Users of a digital caliper want to read 0 to 150 mm and 0 to 6 inches by eye, from a cover that also protects the copper of a sensing strip 217.2 mm long and 12.6 mm wide. The read head's electrodes pass 0.35 mm above that copper and may float 0.1 mm nearer; the cover must not touch them or shield their electric field. The index for both scales is the read head's left end, which at zero stands 1.8 mm from the strip's left end, and the yearly need is 200,000.

Polyester film 0.1 mm thick, adhesive included, leaves 0.15 mm of air when the head floats to its nearest. It is silver-grey without any metal layer, since metal would shield the sensor.

The outline copies the strip, 217.2 × 12.6 mm, with 0.5 mm corner radii so that the corners don't lift. A steel-rule die cuts it from self-adhesive roll, in register with ticks that the film already carries.

Both rules start 1.8 mm from the left end, under the index. Millimetres run along one edge, with ticks of 2.3 mm, 3.2 mm at the fives and 4.2 mm at the tens. Tenths of an inch run along the other, with longer ticks at whole inches. All ticks are 0.3 mm wide, hot-stamped with black foil that holds no metal, and sunk 0.025 mm, so nothing stands up into the gap. There are no numerals, so users count from the longer ticks.

The part in FreeCAD (millimetres):

```python
"""Scale label.

x = 0 lies 0.8 mm from the label's left end, so the zero ticks stand at x = 1; z = 0 is the adhesive face.
"""

import FreeCAD as App
import Part
from FreeCAD import Vector

LABEL_X, LABEL_L, LABEL_W, LABEL_R = -0.8, 217.2, 12.6, 0.5
LABEL_T = 0.1
RANGE_MM, RANGE_INCH, INCH = 150, 6, 25.4
TICK_W, TICK_DEPTH = 0.3, LABEL_T / 4
SHORT, MID, LONG = 2.3, 3.2, 4.2
RULES = {  # the label's edge, step, number of steps, lengths of ten ticks
    "millimetre": (1, 1, RANGE_MM, (LONG, *[SHORT] * 4, MID, *[SHORT] * 4)),
    "inch": (-1, INCH / 10, 10 * RANGE_INCH, (MID, *[SHORT] * 9)),
}
HEAD_X0 = 1

label = Part.makeBox(LABEL_L, LABEL_W, LABEL_T, Vector(LABEL_X, -LABEL_W / 2, 0))
upright = [e for e in label.Edges if e.BoundBox.ZLength > LABEL_T / 2]
label = label.makeFillet(LABEL_R, upright)

grooves = []
for side, step, steps, ticks in RULES.values():
    for i in range(steps + 1):
        length = ticks[i % 10]
        x = HEAD_X0 + i * step
        y = side * (LABEL_W - length) / 2
        corner = Vector(x - TICK_W / 2, y - length / 2, LABEL_T - TICK_DEPTH)
        grooves.append(Part.makeBox(TICK_W, length, TICK_DEPTH, corner))

result = label.cut(grooves)
Part.show(result)
```
